A lidar stands in a round turret that is flushed with nitrogen. It needs a base that lifts out with it. 100 a year.

Datum: turret axis and the top of its inner ledge; angles run anticlockwise from +X, seen from above.
- Turret bore 122; the ledge's bore is 96.
- Threads in the ledge: M4 on radius 56, at 30°, 150° and 270°.
- Posts of 8 diameter stay standing on radius 56.5, at 90°, 200° and 340°.
- A gas pipe of 6 outside and 5 inside comes up on radius 53.5, at 120°, and ends flush with the ledge's top.
- Lidar: 103 diameter, 0.83 kg, 8 W. M6 threads in its base at X ±35; its lead leaves at Y +30. Its window lies 19 to 55 above its base.
- Clear glass runs from 17 to 61 above the ledge.
- The gas must get from the room round the lidar down through the ledge's bore, without choking.

The glass allows a base up to 6 mm thick. 3 mm puts the lidar's window at 22 to 58, inside the glass at both ends. Aluminium leads the 8 W into the ledge. Everything else is an outline, so the plate is laser-cut and nothing more.

It is 121 across, half a millimetre clear of the bore all round. Openings of 11 mm pass the posts with 1.5 mm to spare and break out through the rim, so plate and lidar rise straight off.

The gas path needs thought, because the lidar covers the middle and the ledge closes the rim from below. Two slots 16 wide therefore run from the rim inward to radius 30, under the lidar's base and past the ledge's edge. Each is a channel of 16 × 3 mm. Together they give 96 mm² against the pipe's 20, so the plate does not choke the flow.

The part in CadQuery (millimetres):

```python
"""Lidar plate. With the cap off, it lifts out with the lidar. Its notches pass under the lidar's base, and open the room round it to the turret."""

import math
import cadquery as cq

CLEAR = {3: 3.4, 4: 4.5, 5: 5.5, 6: 6.6, 8: 9, 10: 11}
TURRET_BORE = 122
TIE_R = 56.5
TIE_ANGLES = (90, 200, 340)
LIDAR_SCREW_X = 35
LIDAR_PLUG_Y = 30
LIDAR_PLATE_T = 3
PIPE_R = 53.5
PIPE_ANGLE = 120
PIPE_D = 6
NOTCH_ANGLES = (235, 305)
NOTCH_R = 38
NOTCH_W = 16


def polar(r, angle):
    return r * math.cos(math.radians(angle)), r * math.sin(math.radians(angle))


def circle_of(d, count, first=0):
    return [polar(d / 2, first + 360 * k / count) for k in range(count)]


TIE_SPOTS = [polar(TIE_R, a) for a in TIE_ANGLES]
LIDAR_SPOTS = [(s * LIDAR_SCREW_X, 0) for s in (-1, 1)]
PLATE_SPOTS, PIPE_SPOT = circle_of(2 * TIE_R - 1, 3, 30), polar(PIPE_R, PIPE_ANGLE)

part = (
    cq.Workplane("XY")
    .circle(TURRET_BORE / 2 - 0.5)
    .extrude(LIDAR_PLATE_T)
    .faces(">Z")
    .workplane(origin=(0, 0, LIDAR_PLATE_T))
    .pushPoints(TIE_SPOTS)
    .hole(11)
    .pushPoints(PLATE_SPOTS)
    .hole(CLEAR[4])
    .pushPoints(LIDAR_SPOTS)
    .hole(CLEAR[6])
    .pushPoints([(0, LIDAR_PLUG_Y)])
    .hole(16)
    .pushPoints([PIPE_SPOT])
    .hole(PIPE_D + 2)
)

for angle in NOTCH_ANGLES:
    notch = (
        cq.Workplane("XY")
        .transformed(rotate=(0, 0, angle))
        .center(TURRET_BORE / 2, 0)
        .slot2D(TURRET_BORE - 2 * NOTCH_R + NOTCH_W, NOTCH_W)
        .extrude(LIDAR_PLATE_T)
    )
    part = part.cut(notch)

result = part
```
